A welded carriage, 2.35 m between its rails, carries sheet through a punch press. Its middle is a shallow box, and this part is the box's front wall, one per carriage and 40 a year. The datum is the top of the carriage's base plate, on the centre line. The wall stands on that plate between two end webs whose inner faces lie 1170 mm to each side. Top plates rest on it at 150 mm, over the outer parts only; wing webs meet it at 550 mm. A turning ball screw of 40 mm passes through at 62 mm height on the centre line. Bundles of cables and hoses up to 45 mm thick pass at 92 mm height, 430 and 760 mm to each side. The drive's peak thrust bends the box and puts 42 kN along this wall, as push or pull.

The wall is one chord of a box bent in plan, so what counts is its section at the largest hole. That hole is for the ball screw: 70 mm, which leaves 15 mm all round. In a wall 150 mm high, 80 mm of height remains. At 12 mm thick that is 960 mm², and 42 kN gives about 44 MPa before the base plate helps. The load reverses at every step of the sheet, so the wall alone would swing through 88 MPa, and a plate with such a hole stands only about 66 MPa without end. It needs the base plate to which it is welded, 15 mm thick and 320 mm wide at the middle. With that and the rear wall, the box has a second moment of about 70 x 10⁶ mm⁴. The same bending, 42 kN x 0.21 m = 8.8 kN m, then gives 8.8 x 10⁶ x 156 / (70 x 10⁶) = 20 MPa at this wall, a swing of 40 MPa. That leaves a margin of about 1.6 for the hole and the welds.

Four more holes of 60 mm let the 45 mm line bundles through with room round them. They remove less height than the screw's hole does.

It is a flat S355 plate, 2340 x 150 x 12 mm, laser-cut complete with its holes. Nothing on it needs machining, because the carriage's working faces are milled on other plates after welding.

The model, in FreeCAD:

```python
"""Front cross web, in the machine's coordinates.

The top of the carriage's base plate lies at z = 738, the centre line at y = 0 and the wall's front face at x = 1500.
"""

import FreeCAD as App
import Part
from FreeCAD import Vector

RIGHT = Vector(1, 0, 0)
SIDES = (-1, 1)
BED_Z = 675
RAIL_35_TOP = 48  # flange blocks
Y_RAIL_Y = 1175
CAR_Z = BED_Z + RAIL_35_TOP
CAR_WEB_Z = (CAR_Z + 15, 888)
CROSS_X = (1500, 1727)
WING_WEB_Y = (550, Y_RAIL_Y)
WING_WEB_T = 10
CROSS_T = (12, 25)
WEB_HOLE = 60
WEB_HOLES_Y = (430, 760)
WEB_HOLE_Z = 830
Y_AXIS_BASE = 125  # servo 180, ball nut 40
Y_SCREW_Z = BED_Z + Y_AXIS_BASE


def block(x, y, z):
    return Part.makeBox(x[1] - x[0], y[1] - y[0], z[1] - z[0], Vector(x[0], y[0], z[0]))


def rod(d, x, *centres):
    """Round bores along X, with centres in (y, z)."""
    return [Part.makeCylinder(d / 2, x[1] - x[0], Vector(x[0], y, z), RIGHT) for y, z in centres]


def cross_web(x, half, bore):
    web = block(x, (-half, half), CAR_WEB_Z)
    holes = rod(bore, x, (0, Y_SCREW_Z))
    holes += rod(WEB_HOLE, x, *[(s * y, WEB_HOLE_Z) for s in SIDES for y in WEB_HOLES_Y])
    return web.cut(holes)


result = cross_web((CROSS_X[0], CROSS_X[0] + CROSS_T[0]), WING_WEB_Y[1] - WING_WEB_T / 2, 70)
Part.show(result)
```
